- Adapter between a centrifuge's motor shaft and its removable rotor: it centres, drives and holds down the rotor at 3,500 rpm.
- Heights in mm from the end of the shaft, up positive.
- Shaft: 10 across, with a 4 mm cross hole at -4.5. The motor's fixed boss ends at -17. The motor's bearings must take no pressing force in assembly.
- A spring pin, 4 x 32, goes through the cross hole; its ends drive a slot in the rotor's hub.
- Hub: a conical seat of 45° included angle, 24 across at +0.5 and narrowing upward; below it a bore of 24.4, above it one of 12.5.
- An M10 nut clamps the rotor at +26.0, tightened to 3.5 N·m. Drive torque is 0.6 N·m.
- The rotor must lift off by hand. A hub left standing on the pin sits 11.9 too high, and the nut must then find no thread.
- Exposed to blood and 70% ethanol.
- One per machine, 3,000 a year.

Rotor and shaft must run true to each other, and the rotor must still come off by hand. That suits a turned part, in 303 because it cuts well and withstands ethanol.

The bore is 10.02 mm, so the cone slides onto the shaft by hand, and 15.5 mm deep, where the shaft bottoms and sets the height. Bore and 24 mm barrel are cut in one chucking; a collet on that barrel then holds the piece for seat and thread, which keeps all of them in line. The seat's flanks stand 22.5° to the axis, too steep to wedge in the hub. A 4 mm cross hole takes the pin.

The M10 stud ends 9 mm above the clamping face. A hub standing on the pin is 11.9 mm high and hides all of it, so the nut can't start.

A relief 7.7 mm across gives the thread a run-out and is the weakest section. The nut pulls about 3.5 / (0.2 × 0.010) = 1,750 N, and 1,750 / 46.6 mm² ≈ 38 MPa.

CAD program (build123d, mm):

```python
"""Drive cone. Slides onto the motor's shaft until that bottoms in its bore; a spring pin holds it, and drives the hub.
The solid stands upright with z = 0 at its lower end, so the end of the shaft lies at z = 15.5; constants in _Z, _Z0 and _Z1 are heights from the bench."""

from math import radians, tan
from build123d import *

FOOT_H = 27
BASE_T = 2.66
BASE_Z0 = FOOT_H
BASE_Z1 = BASE_Z0 + BASE_T
MOUNT_H = 15
CRADLE_T = 4.76
CRADLE_Z0 = BASE_Z1 + MOUNT_H
MOTOR_H = 68
SHAFT_D = 10
SHAFT_L = 22
MOTOR_Z0 = CRADLE_Z0 + CRADLE_T
MOTOR_Z1 = MOTOR_Z0 + MOTOR_H
SHAFT_Z1 = MOTOR_Z1 + SHAFT_L
CONE_D, CONE_BARREL, CONE_SEAT_L, SEAT_ANGLE, CONE_BORE, CONE_BORE_L = 24, 16, 13, 45, SHAFT_D + 0.02, 15.5  # the seat is too steep to wedge
CONE_Z0, TAPER = SHAFT_Z1 - CONE_BORE_L, 2 * tan(radians(SEAT_ANGLE / 2))
STUD_D, STUD_PITCH, STUD_RELIEF_D, STUD_RELIEF_L, NUT_TURNS = 10, 1.5, 7.7, 3.5, 6
DRIVE_PIN_D = 4
DRIVE_PIN_Z = SHAFT_Z1 - 4.5
ROTOR_T = 4.76
ROTOR_Z = 160
COLLAR_T = 3
NUT_Z = ROTOR_Z + ROTOR_T / 2 + COLLAR_T
CONE_L = NUT_Z + NUT_TURNS * STUD_PITCH - CONE_Z0


def facing(at, way):
    """A place whose z axis points that way."""
    return Plane(at, z_dir=way).location


def turned(*outline):
    """A body of revolution about z, from (radius, height) corners."""
    with BuildPart(mode=Mode.PRIVATE) as body:
        with BuildSketch(Plane.XZ):
            Polygon(*outline, align=None)
        revolve(axis=Axis.Z)
    return body.part


CONE_TIP = CONE_BARREL + CONE_SEAT_L
CONE_LINE = [(CONE_D / 2, 0), (CONE_D / 2, CONE_BARREL), ((CONE_D - TAPER * CONE_SEAT_L) / 2, CONE_TIP), (STUD_D / 2, CONE_TIP), (STUD_D / 2, CONE_L - 1.2), (STUD_D / 2 - 1.2, CONE_L)]
CONE_BORE_LINE = [(CONE_BORE / 2 + 0.5, 0), (CONE_BORE / 2, 0.5), (CONE_BORE / 2, CONE_BORE_L)]

with BuildPart() as cone:
    add(turned((0, CONE_BORE_L), *CONE_BORE_LINE[::-1], *CONE_LINE, (0, CONE_L)))
    with BuildSketch(Plane.XY.offset(CONE_TIP)):  # thread relief
        Circle(STUD_D / 2)
        Circle(STUD_RELIEF_D / 2, mode=Mode.SUBTRACT)
    extrude(amount=STUD_RELIEF_L, mode=Mode.SUBTRACT)
    with Locations(facing((0, 0, DRIVE_PIN_Z - CONE_Z0), (1, 0, 0))):
        Hole(DRIVE_PIN_D / 2)

result = cone.part
```
